Seven equal arms turn with a breaker's pole shaft, 19.94 mm in diameter, through 58°: three pairs each hold an 8 mm pin, 32 mm from the shaft's axis, that drives one pole through a link, the mechanism drives and holds the middle pin, and the seventh works the auxiliary switch. A shock absorber's cap and the switch's plunger meet the arm's rounded end 9 mm from the pin's axis, and the housing's recess leaves 12 mm round that axis. At the first peak of an 80 kA fault a link pushes on its pair with an estimated 12.9 kN, along a line that passes 3.6 mm from the shaft's axis; the pins of a pair must stay in line for 8,000 operations, and 140,000 arms are made a year.

One flat shape serves all seven places, so it is blanked from 5 mm sheet. The steel is S235, because the arm is welded to the shaft and a hardening steel could crack there.

Each arm of a pair takes 12.9 / 2 = 6.45 kN. Its pin hole is then pressed with 6,450 / (8 x 5) = 161 MPa; sheet of 3 mm would see 269 MPa, above the yield point of 235. The thrust passes only 3.6 mm from the shaft's axis, so each outer pair passes on about 46 N m, and the middle pair, which leads both to the mechanism, about 93; the arms are mainly squeezed along their length. The fault load is still to be tested.

Round the pin the end has the 9 mm radius that absorber and switch expect. Round the 20 mm bore the rim is 5 mm wide, enough to seat a fillet weld. Welding pulls the arms a little, so the pin holes of each pair are reamed in line afterwards, and then the whole is zinc plated.

The model, in CadQuery:

```python
"""Pole crank."""

from math import acos, cos, sin
import cadquery as cq

PIN_D = 8
SHAFT_D = 20
CRANK, CRANK_T, CRANK_END = 32, 5, 9
HUB_END = 15

# The straight sides are tangent to both round ends
normal = acos((HUB_END - CRANK_END) / CRANK)
hub_x, hub_y = HUB_END * cos(normal), HUB_END * sin(normal)
pin_x, pin_y = CRANK + CRANK_END * cos(normal), CRANK_END * sin(normal)

crank = (
    cq.Workplane("XY")
    .moveTo(hub_x, -hub_y)
    .lineTo(pin_x, -pin_y)
    .threePointArc((CRANK + CRANK_END, 0), (pin_x, pin_y))
    .lineTo(hub_x, hub_y)
    .threePointArc((-HUB_END, 0), (hub_x, -hub_y))
    .close()
    .extrude(CRANK_T)
    .faces(">Z")
    .workplane(origin=(0, 0, 0))
    .hole(SHAFT_D)
    .faces(">Z")
    .workplane(origin=(CRANK, 0, 0))
    .hole(PIN_D)
)

result = crank
```
